The camera head of a patrol robot has a faceted housing in two halves. This is the rear half, which fitters remove to reach camera and tilt drive. Datum: the tilt axis; x across, y backward, z up.

- Seam with the front half at y -45. The outline there is 156 mm wide at z -65 and 208 mm at z 66, with a sloping crown that tops out at z 85.
- The front half has four lugs with M3 threads inside the side walls, at y -35, z 45 and z -42.
- The head tilts 30° down and 60° up round a fixed neck. The neck is 100 mm wide down to z -65 and widens below that, to 108 mm at z -101.5; its back face lies at y 39. A fixed curved hood on its back, 86 mm wide, reaches 61 mm from the axis. It covers the middle of the opening that the head needs there, but the opening's top edge rises past it when the camera looks more than about 20° down.
- Beside the neck, fixed drive parts inside the head reach 57 mm from the axis.
- Total depth behind the axis: 85 mm at most, to clear an aerial.
- Painted, indoors, ten a year.

A faceted shell with a deep cut-out, ten times a year, suits sintered PA12: no tool, and the wall can be about 2.5 mm, except at the solid cheek bosses. It is painted afterwards.

The shell carries on the front half's facets from the seam to y 75. Its floor's inner face is 62.5 mm below the axis, so it swings past the fixed drive parts with about 5 mm to spare.

The slot for the neck decides the rest. It is 109 mm wide, 4.5 mm more than the upper part of the neck on each side. Lower down that is too tight: near 49° up, the slot's rear corners swing down to z -99, where the neck is 107.5 mm wide, and only 0.7 mm is left on each side. A tolerance of 0.3 mm on each sintered part and the paint on both can use that up, so the slot must be widened to 112 mm before the cover is made, which leaves 2.2 mm. When the camera looks up 60°, the neck comes round toward the back of the head, and its back face meets the rear wall about 3 mm above the axis. The slot therefore runs through the floor and up the back to z 8.

Four 3.4 mm holes in the side walls meet the front half's lugs, so four M3 screws free the cover and it draws off backward, once the head is turned away from the aerial. A round boss on each cheek marks the tilt axis.

The model, in build123d:

```python
"""Head rear."""

import functools
import math
from build123d import *

PRINT_T = 2.5
CLEAR = {3: 3.4, 4: 4.5, 5: 5.5, 6: 6.6, 8: 9}  # ISO 273 medium
TILT_Z = 1415
HEIGHT = 1500
SLOT_HALF = 54.5
SLOT_END = 8
HEAD_FRONT, HEAD_BACK, HEAD_SEAM, HEAD_Z = 78, 75, 45, (-65, 66)  # depths
HEAD_W, FACE_W, EAR_X, EAR_D = (78, 104), (56, 63), 97, 40
CROWN_ROWS = [(HEAD_Z[1] - 6, 88, 74), (HEIGHT - TILT_Z, 46, 56)]  # height, half width, half depth
HEAD_SCREWS, HEAD_SCREW_Y = (45, -42), -35
CUT = Mode.SUBTRACT
Y = Vector(0, 1, 0)
Z = Vector(0, 0, 1)


def tan(angle):
    return math.tan(math.radians(angle))


def at(point, axis=Z, x=None):
    """The place at point whose z is axis."""
    return Plane(origin=point, z_dir=axis, x_dir=x).location


def mirrored(half):
    """A whole outline from its right half."""
    return half + [(-x, y) for x, y in half[::-1] if x]


def rod(d, z0, z1, places=((0, 0),), mode=Mode.ADD):
    with Locations(*[(p if isinstance(p, Location) else Pos(*p)) * Pos(0, 0, (z0 + z1) / 2) for p in places]):
        Cylinder(d / 2, abs(z1 - z0), mode=mode)


def bore(d, z0, z1, places=((0, 0),)):
    rod(d, z0, z1, places, CUT)


def block(x0, x1, y0, y1, z0, z1, mode=Mode.ADD):
    with Locations(((x0 + x1) / 2, (y0 + y1) / 2, (z0 + z1) / 2)):
        Box(abs(x1 - x0), abs(y1 - y0), abs(z1 - z0), mode=mode)


def outline(points, r=0, inset=0):
    with BuildSketch() as shape:
        Polygon(*(points if sum(a[0] * b[1] - a[1] * b[0] for a, b in zip(points, points[1:] + points[:1])) > 0 else points[::-1]), align=None)
        if inset:
            offset(amount=-inset, kind=Kind.INTERSECTION)
        if r:
            fillet(shape.vertices(), r)
    return shape.sketch


HEAD_LEAN = Vector(HEAD_Z[1] - HEAD_Z[0], 0, HEAD_W[0] - HEAD_W[1]).normalized()
HEAD_HOLES = [at((s * (HEAD_W[0] - (z - HEAD_Z[0]) * HEAD_LEAN.Z / HEAD_LEAN.X), HEAD_SCREW_Y, z), (s * HEAD_LEAN.X, 0, HEAD_LEAN.Z), Y) for s in (1, -1) for z in HEAD_SCREWS]


@functools.cache
def head_body(wall):
    with BuildPart() as body:
        rows = [(z + inward * wall, w + inward * wall * tan(11), face) for z, w, face, inward in zip(HEAD_Z, HEAD_W, FACE_W, (1, -1))]
        loft([Pos(0, 0, z) * outline(mirrored([(face, -HEAD_FRONT), (w, -HEAD_SEAM - 3), (w, HEAD_SEAM + 3), (face + 4, HEAD_BACK)]), 8 - wall, wall) for z, w, face in rows], ruled=True)
        loft([Pos(0, 0, z - wall) * outline(mirrored([(w - 32, -deep), (w, 24 - deep), (w, deep - 28), (w - 32, deep - 4)]), 6 - wall, 0.7 * wall)
              for z, w, deep in CROWN_ROWS], ruled=True)
        if not wall:
            for s in (1, -1):  # cheek bosses on the tilt axis
                with Locations(at((s * (EAR_X - 6.5), 0, 0), (s, 0, 0))):
                    Cone(EAR_D / 2 + 13, EAR_D / 2, 13)
    return body.part


@functools.cache
def head_shell():
    with BuildPart() as shell:
        add(head_body(0))
        add(head_body(PRINT_T), mode=CUT)
        block(-SLOT_HALF, SLOT_HALF, 4 - HEAD_FRONT, 0, HEAD_Z[0] - 1, HEAD_Z[0] + 5, CUT)  # way for the neck
        block(-SLOT_HALF, SLOT_HALF, 0, HEAD_BACK + 1, HEAD_Z[0] - 1, SLOT_END, CUT)
    return shell.part


with BuildPart() as cover:
    add(head_shell())
    split(bisect_by=Plane.XZ.offset(HEAD_SEAM), keep=Keep.BOTTOM)
    bore(CLEAR[3], -5, 1, HEAD_HOLES)

result = cover.part
```
